A servo sits raised above a robot's deck, and its cable leaves from the end that this support carries. The servo must still go in and out from above with its cable attached.

Datum: middle of the support's foot, servo toward −y.
- Ears rest 16 mm above the deck; the servo is 20 mm wide.
- The deck's window ends at y = −5 mm.
- The cable's boot is 4.5 mm wide and sticks out 3 mm; the cable turns upward behind it while the servo goes in or out.
- Once seated, the boot lies 6.7 mm below the deck's top. It gets there through a notch in the window's end, 5 mm wide and 8.5 mm deep.
- A 2.5 mm cable tie over the ears passes down through the deck at x = ±5.5 mm, y = −0.75 mm.
- The deck takes 2 mm pins at (±7.5, 2.5) mm.
- A jam pushes the servo sideways with up to 180 N at 41 mm above the deck, shared with a second support. It acts at the servo's shaft, at y = −15.4 mm; the second support's middle is at y = −51 mm.
- Yearly need: 40.

The cable decides this shape. A groove 5 mm wide runs the full height of the face toward the servo, so the boot slides down it with 0.25 mm a side. It is 7.5 mm deep, which leaves at least 4.5 mm behind the boot for the cable to turn up, and 2.5 mm of block to join the two halves.

The block is 10 mm ABS sheet, grooved and routed to 20 × 16 mm, then drilled through its edges. The tie's holes are 2.9 mm and stand 1.55 mm clear of the groove. M3 clearance holes at a servo's usual 10 mm spacing would leave only 0.8 mm there, so the tie suits this end better than screws.

Two dowel holes, 4.5 mm deep, place the block for gluing. They lie outside the groove, where the foot is still whole. The groove is in the middle, so it costs little strength. The shaft is nearer to this block than to the other, so this one takes 35.6/51 of a jam: 180 × 35.6/51 × 41 = 5150 N mm over 581 mm³, with the groove and all four holes taken off, puts 8.9 MPa on the glue line.

The part in FreeCAD (millimetres):

```python
"""Lead riser."""

import FreeCAD as App
import Part
from FreeCAD import Vector

SHEET = 10
SERVO_L = 40.4
SERVO_W = 20
EAR_PITCH = 49.5
WINDOW_PLAY = 0.6
WINDOW = (SERVO_W + WINDOW_PLAY, SERVO_L + WINDOW_PLAY)
RISER_H = 16
RISER_DOWELS = [(-7.5, 2.5), (7.5, 2.5)]
DOWEL_IN = 4.5
DOWEL_SEAT = 2.05
LEAD_WAY = 5
LEAD_GROOVE = 7.5
EAR_TIE_X, EAR_TIE_HOLE = 5.5, 2.9  # on either side of that way
RISER_HOLE_Y = (SHEET + WINDOW[1] - EAR_PITCH) / 2  # from the riser's middle, so that its face is flush with the window
hole_x = EAR_TIE_X
hole = EAR_TIE_HOLE
groove = LEAD_GROOVE

riser = Part.makeBox(SERVO_W, SHEET, RISER_H, Vector(-SERVO_W / 2, -SHEET / 2, 0))
for e in (-1, 1):
    riser = riser.cut(Part.makeCylinder(hole / 2, RISER_H + 2, Vector(e * hole_x, -RISER_HOLE_Y, -1)))
for x, y in RISER_DOWELS:
    riser = riser.cut(Part.makeCylinder(DOWEL_SEAT / 2, DOWEL_IN, Vector(x, y, 0)))
if groove:
    riser = riser.cut(Part.makeBox(LEAD_WAY, groove, RISER_H, Vector(-LEAD_WAY / 2, -SHEET / 2, 0)))

result = riser.removeSplitter()
Part.show(result)
```
